In a self-sweeping sprinkler head, a lever and a pawl reverse the motion. This part carries both and turns with the head.

Datum is the head's upright axis, on top of a 22 mm thrust washer, which a spring presses up. A 16.5 mm riser passes up through the part. A collar on it leaves 3 mm above the washer next to the riser, and 3.1 mm at the collar's rim. Behind the riser the head's frame, 9 mm wide, leaves 3 mm too. A rib under the frame, 3 mm wide and 13 to 19 mm out at the rear, has to stop the part turning.

Lever and pawl share an upright axis 35 mm out, 122 degrees clockwise from the rib seen from above. Both have 6.2 mm bores. The pawl is below, 3 mm thick and 6 wide; it points rearward, square to the line between the axes, and needs stops 8 degrees each way. The lever's hub is 4.9 mm high. Its finger, 4.5 mm thick, hangs 10 mm from the pivot toward the head's axis and needs stops at 25 degrees each way.

The pawl takes up to 30 light blows a second, wet. Yearly need: 100,000.

Everything here slides, stops or is struck in water, so the bracket is acetal. It is a flat plate with features on one face, which a simple two-part mould can make.

The plate is 3 mm thick to fill the 3 mm under the collar and the frame; if it comes out a little thicker, the sprung washer gives way. A 16.7 mm hole goes round the riser, and a 3.1 mm slot takes the rib, so each blow on the pawl passes into the head without slip.

One 6 mm post carries both moving parts. It ends 11.2 mm above the washer, which leaves pawl and lever 0.3 mm of play in all, so a screw and washer on top can't clamp them. Two 3 mm pegs, 14.7 mm from the post's axis, stop the pawl at 8 degrees each way.

The lever's finger passes down through a five-cornered window, whose ends are its stops at 25 degrees. That needs no further parts, and the plate surrounds the window for stiffness.

The part in CadQuery (millimetres):

```python
"""Trip bracket. Keyed to the rib under the head's frame. The ends of its window stop the trip lever, and two pegs the pawl."""

from math import cos, radians, sin, tan
import cadquery as cq

CORE_DRAFT = 0.6
PLAY = 0.1  # a side, between mouldings that slip together
PILOT_D = 2.4
BOSS_D = 6
BRACKET_T, BRACKET_KEY = 3, (13, 19, 1.5)
RISER_D = 16.5
TRIP_R, TRIP_ANGLE, TRIP_T, TRIP_THROW, PAWL_THROW = 35, -32, 3, 25, 8
FINGER_R = 10
FINGER_D = 4.6
FINGER_DRAFT = 1.2
LEVER_Z = BRACKET_T + TRIP_T + PLAY
PAWL_HALF = 3


def outline(*corners):
    """A sketch through corners (x, y); a third number rounds that corner."""
    points = [corner[:2] for corner in corners]
    sketch = cq.Sketch().polygon(points + points[:1])
    for x, y, *radius in corners:
        if radius:
            sketch = sketch.vertices(cq.selectors.NearestToPointSelector((x, y, 0))).fillet(radius[0]).reset()
    return sketch


def spin(angle, x, y):
    a = radians(angle)
    return x * cos(a) - y * sin(a), x * sin(a) + y * cos(a)


TRIP_POST = cq.Plane(origin=(*spin(TRIP_ANGLE, TRIP_R, 0), 0), xDir=(*spin(TRIP_ANGLE, 1, 0), 0), normal=(0, 0, 1))
LEVER_HUB_H = TRIP_T + 1.9
TRIP_POST_TOP = BRACKET_T + TRIP_T + LEVER_HUB_H + 3 * PLAY

plate = outline((-TRIP_R, -12), (-14, -11, 6), (6.5, -8, 5), (9, 0, 8), (9, 18, 3), (-9, 18, 3), (-12, 12.5, 4), (-TRIP_R, 12))

finger_r = FINGER_D / 2 - (LEVER_Z - BRACKET_T) * tan(radians(FINGER_DRAFT))
window = [spin(s * TRIP_THROW, -x, -s * (finger_r + 0.01))
          for s, x in ((1, FINGER_R - 3.2), (1, FINGER_R + 3.6), (0, FINGER_R + 3.6), (-1, FINGER_R + 3.6), (-1, FINGER_R - 3.2))]

y0, y1, half = BRACKET_KEY
key_arm = (
    cq.Workplane()
    .center(0, (y1 + 3) / 2)
    .rect(10, y1 + 3)
    .extrude(BRACKET_T)
    .edges("|Z")
    .fillet(3)
)
key_slot = cq.Workplane().center(0, (y0 + y1) / 2).rect(2 * (half + 0.05), y1 - y0 + 2 * PLAY).extrude(BRACKET_T)

boss = cq.Solid.makeCone(
    BOSS_D / 2,
    BOSS_D / 2 - (TRIP_POST_TOP - BRACKET_T) * tan(radians(CORE_DRAFT)),
    TRIP_POST_TOP - BRACKET_T,
    pnt=TRIP_POST.origin + cq.Vector(0, 0, BRACKET_T),
)
pegs = (
    cq.Workplane(TRIP_POST)
    .workplane(offset=BRACKET_T)
    .pushPoints([spin(s * PAWL_THROW, -s * (PAWL_HALF + 1.5), 14) for s in (1, -1)])
    .circle(1.5)
    .extrude(TRIP_T)
)
pilot = cq.Solid.makeCone(
    PILOT_D / 2 - TRIP_POST_TOP * tan(radians(CORE_DRAFT)),
    PILOT_D / 2,
    TRIP_POST_TOP,
    pnt=TRIP_POST.origin,
)

bracket = (
    cq.Workplane()
    .circle(13)
    .extrude(BRACKET_T)
    .union(cq.Workplane(TRIP_POST).placeSketch(plate).extrude(BRACKET_T))
    .union(key_arm)
    .cut(cq.Workplane().circle(RISER_D / 2 + PLAY).extrude(BRACKET_T))
    .cut(cq.Workplane(TRIP_POST).polyline(window).close().extrude(BRACKET_T))
    .cut(key_slot)
    .union(boss)
    .union(pegs)
    .cut(pilot)
)

result = bracket
```
